Inside an electric cylinder, this part sits between the belt housing below and the barrel above, and holds the ball screw's bearings. Its lower face is the datum.

The barrel's end lies at 14 mm; it is 45 mm square, with a 33 mm bore 5.5 mm deep. Two bearings, 10 x 26 x 8, stand on the screw's axis. They must stick out 3 mm below the datum to centre the housing, and a threaded ring there presses their outer rings upward. Their inner rings, 14.6 mm across, and the 12 mm screw must turn freely. A rubber stop ring, 29 x 23 x 4, faces the piston, with its underside at 17 mm.

Four M4 screws pass through on a 36 mm square, and two M3 screws come up from the housing 16.5 mm either side of the axis. The screw thrusts with up to 2,400 N both ways. Annual quantity: 360.

The part is a 45 mm square block of 6061, 14 mm high, milled from both ends. A 32.96 mm spigot, 5 mm high, centres it in the barrel.

Two bearings make 16 mm, and 3 mm must show, so the 26 mm seat is 13 mm deep. It ends at a shoulder with a 22 mm bore, which touches only the upper outer ring and clears the inner rings and the screw. Upward thrust lands on that shoulder: 2,400 N over π/4 × (26² − 22²) = 151 mm² is 16 MPa.

On top, a recess 29 mm across and 2 mm deep holds the rubber ring with half its height standing out. That leaves 4 mm of metal between recess and bearing seat.

The M3 threads stand 2 mm clear of the bearing seat. The four M4 screws pass through plain 4.3 mm holes.

The part in CadQuery (millimetres):

```python
"""Bearing block."""

import cadquery as cq

LEAD_IN = 0.5
SLIP = 0.04  # clearance of pilots and running fits, taken off the shaft
PITCH = {3: 0.5, 4: 0.7, 5: 0.8}
CLEAR = {3: 3.4, 4: 4.3, 5: 5.5}
SWIVEL_D = 26
SWIVEL_W = 8
WEB_BORE = 22  # the seat's web meets the outer rings only
BEARING_D = SWIVEL_D
BEARING_W = SWIVEL_W
SHOULDER_BORE = WEB_BORE
SIDE = 45
CORNER = 2
TIE_PITCH = 36
SCREW = 4  # all of the cylinder's screws but the block's
BLOCK_SCREW = 3
BLOCK_H = 14
BEARING_SUNK = 3  # the lower bearing is the pilot between block and housing
BLOCK_SEAT = 2 * BEARING_W - BEARING_SUNK
BLOCK_SCREWS = [(0, -16.5), (0, 16.5)]
BLOCK_THREAD = 8.5
SPIGOT_D = 33
SPIGOT_H = 5
BUMPER_D = 29
BUMPER_SUNK = 2
TIES = [(x * TIE_PITCH / 2, y * TIE_PITCH / 2) for x, y in ((1, 1), (-1, 1), (-1, -1), (1, -1))]


def tapped(work, size, depth):
    """Blind tapped holes, drilled three pitches deeper than their thread."""
    return work.cboreHole(size - PITCH[size], size, depth, depth + 3 * PITCH[size])


def recess(work, diameter, depth, lead_in=LEAD_IN):
    """A round seat with its lead-in, in the underside."""
    seat = work.faces("<Z").workplane(origin=(0, 0, 0)).hole(diameter, depth)
    return seat.faces("<Z").edges("%CIRCLE").chamfer(lead_in)


block = (
    cq.Workplane("XY")
    .rect(SIDE, SIDE)
    .extrude(BLOCK_H)
    .edges("|Z")
    .chamfer(CORNER)
    .faces(">Z")
    .workplane(origin=(0, 0, 0))
    .circle((SPIGOT_D - SLIP) / 2)
    .extrude(SPIGOT_H)
    .faces(">Z")
    .edges()
    .chamfer(LEAD_IN)
)
block = recess(block, BEARING_D, BLOCK_SEAT)
block = (
    block.faces(">Z")
    .workplane(origin=(0, 0, 0))
    .cboreHole(SHOULDER_BORE, BUMPER_D, BUMPER_SUNK)
    .faces(">Z")
    .workplane(origin=(0, 0, 0))
    .pushPoints(TIES)
    .hole(CLEAR[SCREW])
)
block = tapped(
    block.faces("<Z").workplane(origin=(0, 0, 0)).pushPoints(BLOCK_SCREWS),
    BLOCK_SCREW,
    BLOCK_THREAD,
)

result = block
```
